- Backs the friction lining in a sled brake and passes the pistons' force to it.
- Datum: centre of the plate's back face; y along the track, z up.
- Behind: four pistons of 125 diameter, 137 apart along y, together 1.55 MN.
- Around: a caliper pocket, 541 by 141 with corners of 12, whose ends take the drag.
- In front: a bought lining on a steel carrier, 512 by 128 with corners of 12 and 16 thick in all. It has slotted holes for M6 screws at y ±200, z ±40, with 0.6 of play each way, and must stand 8 proud of the plate.
- Drag on the lining: 0.54 MN along y. Its screws must not carry it.
- Two M12 studs at y ±137, z −46 draw the pad back with 3 kN each.
- Hot, dusty service; linings are replaced. 32 a year.

The small screws can't take 0.54 MN, so the lining sits in a recess whose ends do. The recess is 8 deep, which leaves 8 of the 16 mm lining proud. The rounded corners leave 104 of the carrier's 128 to bear on the end wall. Counting no friction behind the lining, the end wall sees 0.54 MN / (104 x 8), about 650 MPa. That rules out structural steel, so the plate is 42CrMo4, quenched and tempered, which yields at about 750 MPa in this thickness. Soft-annealed, it would give way.

Its outline, 540 by 140 with corners of 12, is cut from 20 mm plate and leaves 0.5 at each side of the pocket. The recess is then milled 0.8 larger than the carrier. That is 0.4 a side, less than the 0.6 in the screw slots, so the carrier meets the wall before it meets its screws.

The 12 mm left behind the recess is tapped through: four M6 for the lining and two M12 for the studs.

CAD program (OpenSCAD, mm):

```openscad
// Pad plate.
// The pistons push on the back face, x = 0, toward -x, where the lining sits.

$fn = 96;

SIDES = [1, -1];
BRAKE_PITCH = 137;
PAD_L = 540;
PAD_H = 140;
PAD_T = 20;
PAD_R = 12;
// its recess in the pad plate: depth, and the land at each end and side
LINING_SINK = 8;
LINING_END = 14;
LINING_RIM = 6;
LINING_PLAY = 0.8;
LINING_SCREWS = [for (s = SIDES, e = SIDES) [s * 200, e * 40]];
LINING_SCREW_D = 6;
PAD_KEEPERS = [for (s = SIDES) [s * BRAKE_PITCH, -46]];
KEEPER_THREAD = 12;
eps = 0.01;

module rounded_rectangle(length, height, r) {
    offset(r = r)
        square([length - 2 * r, height - 2 * r], center = true);
}

module drill(points, d, depth) {
    for (p = points)
        translate([p[0], p[1], -eps])
            cylinder(d = d, h = depth + 2 * eps);
}

module lining_outline(play = 0) {
    rounded_rectangle(PAD_L - 2 * LINING_END + play, PAD_H - 2 * LINING_RIM + play, PAD_R);
}

module pad_plate() {
    // drawn flat with the lining side down, then stood up along y
    rotate([90, 0, 90])
        translate([0, 0, -PAD_T])
            difference() {
                linear_extrude(PAD_T)
                    rounded_rectangle(PAD_L, PAD_H, PAD_R);

                // its ends take the drag
                translate([0, 0, -eps])
                    linear_extrude(LINING_SINK + eps)
                        lining_outline(LINING_PLAY);

                drill(LINING_SCREWS, LINING_SCREW_D, PAD_T);
                drill(PAD_KEEPERS, KEEPER_THREAD, PAD_T);
            }
}

pad_plate();
```
